- Job: close the top and both sides of a power supply case, 150 wide × 86 high × 140 mm deep outside.
- The base has 1 mm front and rear walls. Ledges carry the top at 85 mm height. Side lips and flanges stand 147.8 mm apart over their outer faces.
- The lips are 6 mm high, with two 20 mm gaps on each side, centred 30 mm before and behind mid-depth.
- Screws are M3. Front wall: clearance holes 5 mm in from each side, 21 and 74.5 mm up. Rear: threads 5 mm in, 21.5 mm up, on lands set 1 mm into the wall, in recesses that reach from 14.5 to 33.5 mm up and 10.2 mm in from each side. Top: threads 5.5 mm from the rear face, 20 mm in from each side.
- An 18 mm cable bundle passes the front wall 14 mm from one side, 41 mm up, and is in place before this part goes on.
- Outside faces stay flush. Indoor use; 20,000 a year.

The cables are already in place, so the cover has to go round them. It comes down behind its final position and slides forward. Four ears at the front, 10 mm wide, then lie behind the front wall, above and below the bundle. Collars 2 mm long give each ear four turns of M3.

At the rear, one ear on each side folds round the wall onto its land and ends flush. Rear and top holes are countersunk for the same reason.

It is 1 mm DC01 steel, nickel-plated, stamped and bent in a progressive die. The top is 137.6 mm long, which leaves 0.2 mm to the front wall's inner face. The sides clear the lips by 0.1 mm, so they can slide yet can't be pushed in. Tabs 19.5 mm long reach down between the lips and cover the floor's edge. Slots beside each ear keep the bends from tearing.

The part in CadQuery (millimetres):

```python
"""Cover."""

import math

import cadquery as cq

DEPTH, WIDTH, HEIGHT = 140, 150, 86
T, R = 1, 0.5  # sheet, inside radius of bends
RO = R + T
FRONT, REAR, SIDE = -DEPTH / 2, DEPTH / 2, WIDTH / 2
GAP, RELIEF, NICK, TIP_R = 0.2, 2, 1.2, 1
LIP_H = 6
STEP_X, STEP_L = 30, 19.5  # the cover's stepped tabs between the lips
REAR_STEP = (14.5, 33.5)  # and its ear below the rear flange
REAR_EAR_L = 10
LAND_Z = 21.5
COVER_L = DEPTH - 2 * (T + GAP)
EAR_Z, EAR_W = (21, 74.5), 10  # the cover's ears behind the front wall
EAR_L, EAR_Y = 9, 70
TOP_SCREWS = [(64.5, -55), (64.5, 55)]
FRONT_SCREWS = [(s * EAR_Y, z) for s in (-1, 1) for z in EAR_Z]
REAR_SCREWS = [(s * EAR_Y, LAND_Z) for s in (-1, 1)]
M3, M3_CLEAR, M3_SINK, COLLAR_H = 3, 3.8, 5, 1


def flange(at, out, rise, width, reach):
    """A bend and its leg; "at" is the middle of the outer corner."""
    c = math.sqrt(0.5)
    leg = (
        cq.Workplane("XZ")
        .moveTo(-RO, 0)
        .threePointArc((-RO + RO * c, RO - RO * c), (0, RO))
        .lineTo(0, reach)
        .lineTo(-T, reach)
        .lineTo(-T, RO)
        .threePointArc((-RO + R * c, RO - R * c), (-RO, T))
        .close()
        .extrude(width / 2, both=True)
        .edges("|X and >Z")
        .fillet(TIP_R)
    )
    return cq.Workplane(obj=leg.val().moved(cq.Location(cq.Plane(at, out, rise))))


def notch(s, x, z, width, relief):
    """The opening in a side wall for an ear, with a relief slot at each end."""
    dz = (width + relief) / 2
    return (
        cq.Workplane("XZ", origin=(0, s * SIDE, 0))
        .pushPoints([(x, z)])
        .rect(2 * RO, width)
        .extrude(s * T)
        .pushPoints([(x, z - dz), (x, z + dz)])
        .slot2D(2 * (RO + R), relief)
        .extrude(s * T)
    )


rear_z, rear_w = sum(REAR_STEP) / 2, REAR_STEP[1] - REAR_STEP[0] - 2 * GAP
cover = (
    cq.Workplane("XY", origin=(0, 0, HEIGHT - T))
    .box(COVER_L, WIDTH - 2 * RO, T, centered=(True, True, False))
    .copyWorkplane(cq.Workplane("XY", origin=(0, 0, HEIGHT)))
    .pushPoints(TOP_SCREWS)
    .cskHole(M3_CLEAR, M3_SINK, 90, depth=T)
)
for s in (-1, 1):
    cover = cover.union(
        flange((0, s * SIDE, HEIGHT), (0, s, 0), (0, 0, -1), COVER_L, HEIGHT - T - GAP)
    )
    tabs = (
        cq.Workplane("XZ", origin=(0, s * SIDE, 0))
        .pushPoints([(-STEP_X, GAP + LIP_H / 2), (STEP_X, GAP + LIP_H / 2)])
        .rect(STEP_L, LIP_H)
        .extrude(s * T)
        .edges("|Y")
        .fillet(R)
    )
    cover = cover.union(tabs)
    for z in EAR_Z:
        cover = cover.cut(notch(s, FRONT + T, z, EAR_W, RELIEF))
    cover = cover.cut(notch(s, REAR, rear_z, rear_w, NICK))
    for z in EAR_Z:
        cover = cover.union(
            flange((FRONT + T, s * SIDE, z), (-1, 0, 0), (0, -s, 0), EAR_W, EAR_L)
        )
    cover = cover.union(
        flange((REAR, s * SIDE, rear_z), (1, 0, 0), (0, -s, 0), rear_w, REAR_EAR_L)
    )

cover = (
    cover.copyWorkplane(cq.Workplane("YZ", origin=(REAR, 0, 0)))
    .pushPoints(REAR_SCREWS)
    .cskHole(M3_CLEAR, M3_SINK, 90, depth=T)
)

# The metal drawn up round the tapped holes.
front = cq.Workplane("YZ", origin=(FRONT + T, 0, 0)).pushPoints(FRONT_SCREWS)
collars = front.circle((M3 + T) / 2).extrude(T + COLLAR_H)
bores = front.circle(M3 / 2).extrude(T + COLLAR_H)
cover = cover.union(collars).cut(bores)

result = cover
```
